- It turns the steered drive wheel of a pallet truck through a ring gear: module 3, 100 teeth, 20° pressure angle, 20 wide, teeth thinned by 0.15.
- Centre distance 180, fixed by the motor's seat.
- Gearmotor shaft, pointing down: Ø22, with a 6 x 6 key 16 long. A Ø28 shoulder stands above the seat, 21 over the ring gear's underside, and the shaft ends 19.5 below it. An M8 screw with a Ø30 washer closes the end.
- A bearing ring overhangs from 25 over the ring gear's underside.
- Torque 35 N m rated, 74 at peak, both ways; up to 50 rpm, 1.25 turns each way from straight ahead.
- Greased, under a cover, some floor dust. 200 a year.

Centre distance and ring gear leave no choice of tooth count: 2 × 180 / 3 − 100 = 20 teeth, on a pitch diameter of 60. That makes the ratio 5.

At peak the teeth carry 74 N m / 30 mm = 2.5 kN. Over the 19 mm of width that mesh, this bends the root with about 135 MPa, which C45 takes without hardening. The teeth are hobbed on a turned blank and the keyway is broached. Between keyway and tooth root 12 mm of steel remain.

The pinion is 20 wide, half a millimetre more than the shaft's seat, so the end washer clamps the gear and not the shaft. Its top stays 4 under the bearing ring.

Each tooth is 0.15 thinner than nominal. With the ring's own 0.15 that gives 0.3 of play, about 0.1° at the wheel, so a small error in centre distance doesn't jam the mesh. Blackening holds the grease and barely changes the size.

The part in FreeCAD (millimetres):

```python
"""Steering pinion. Its underside is z = 0, which lies 1 over the ring gear's underside."""

import math
import FreeCAD as App
import Part
from FreeCAD import Vector

MODULE = 3
PINION_TEETH = 20
PINION_T = 20
BACKLASH = 0.15
STEER_SHAFT = 22


def sin(a):
    return math.sin(math.radians(a))


def cos(a):
    return math.cos(math.radians(a))


def gear_face(teeth):
    """Involute teeth of 20 degrees, the first on +x."""
    pitch = MODULE * teeth / 2
    base, root, tip = pitch * cos(20), pitch - 1.25 * MODULE, pitch + MODULE

    def involute(r):
        return math.tan(math.acos(base / r)) - math.acos(base / r)

    def half(r):
        return math.degrees((math.pi * MODULE / 2 - BACKLASH) / (2 * pitch) + involute(pitch) - involute(max(r, base)))

    def at(r, s, k):
        a = 360 * k / teeth + s * half(r)
        return Vector(r * cos(a), r * sin(a), 0)

    start = max(base, root)
    middle = (start + tip) / 2
    edges = []
    for k in range(teeth):
        if start > root:
            edges.append(Part.makeLine(at(root, -1, k), at(start, -1, k)))
        edges.append(Part.Arc(at(start, -1, k), at(middle, -1, k), at(tip, -1, k)).toShape())
        edges.append(Part.makeLine(at(tip, -1, k), at(tip, 1, k)))
        edges.append(Part.Arc(at(tip, 1, k), at(middle, 1, k), at(start, 1, k)).toShape())
        if start > root:
            edges.append(Part.makeLine(at(start, 1, k), at(root, 1, k)))
        edges.append(Part.makeLine(at(root, 1, k), at(root, -1, k + 1)))
    return Part.Face(Part.Wire(edges))


gear = gear_face(PINION_TEETH).extrude(Vector(0, 0, PINION_T))
gear = gear.cut(Part.makeCylinder(STEER_SHAFT / 2, PINION_T))
keyway = Part.makeBox(STEER_SHAFT / 2 + 2.8, 6, PINION_T, Vector(0, -3, 0))  # keyway DIN 6885, 6 x 6
gear = gear.cut(keyway)

result = gear
Part.show(result)
```
